The sheet-metal control cabinet of a workshop loader needs a top that closes it against dust and oil mist and lets nine cables out. The cabinet's body is 380 wide and 120 deep outside, with upright corners of 4 mm radius, and the top is welded to its upper edge and, in front, to a folded lip strip. A bought cable frame, 108 x 30, lies on it with its long side from front to rear, its middle 20 mm right of the cabinet's middle, as seen from the door, and 63.5 mm from the back; its grommets fill a strip 74.2 x 8.2, and two M4 screws hold it, 46 mm either side of its middle. They turn into round weld nuts, 10 mm wide and 6 mm high, welded under the top. Build rate: 120 a year.

A flat sheet does this job, since the body's walls and the lip strip already stiffen its edges. I use DC01, 2 mm thick, laser-cut to 380 x 120 with 4 mm corners, so its outline runs flush with the body and leaves an even corner for the weld. It is painted with the cabinet.

One opening serves all nine cables: 76 x 16 mm, with 3 mm corner radii. It clears the strip of grommets by about 1 mm at each end and 4 mm at each side. The cable frame still covers the sheet by 16 mm at the ends and 7 mm along the sides, which closes the opening.

The two screw holes are 4.5 mm wide and leave almost 6 mm of sheet beside the opening. The frame's grommets hold and seal the cables, so the sheet needs no hole for each one.

CAD program (CadQuery, mm):

```python
"""Cabinet end. The cabinet's top; its opening takes the cable entry.

The origin is the middle of the back edge, on the underside; y runs toward the door, so right as seen from the door is -x.
"""

import cadquery as cq

CLEARANCE = {3: 3.4, 4: 4.5, 5: 5.5, 6: 6.6, 8: 9, 12: 13.5, 24: 26}
COLUMN = 200
X_CHAIN_Y = 168
CABINET_W = 380
CABINET_D = 120
CABINET_T = 2
ENTRY_X = -20
ENTRY_WAY = (16, 76)
LANE_PITCH = 9
ENTRY_SCREWS = [(0, -46), (0, 46)]
ENTRY_Y = X_CHAIN_Y - COLUMN / 2 - LANE_PITCH / 2

entry = (
    cq.Workplane("XY", origin=(ENTRY_X, ENTRY_Y, 0))
    .rect(*ENTRY_WAY)
    .extrude(CABINET_T)
    .edges("|Z")
    .fillet(3)
)

end = (
    cq.Workplane("XY")
    .box(CABINET_W, CABINET_D, CABINET_T, centered=(True, False, False))
    .edges("|Z")
    .fillet(2 * CABINET_T)
    .cut(entry)
    .faces(">Z")
    .workplane(origin=(ENTRY_X, ENTRY_Y, CABINET_T))
    .pushPoints(ENTRY_SCREWS)
    .hole(CLEARANCE[4])
)

result = end
```
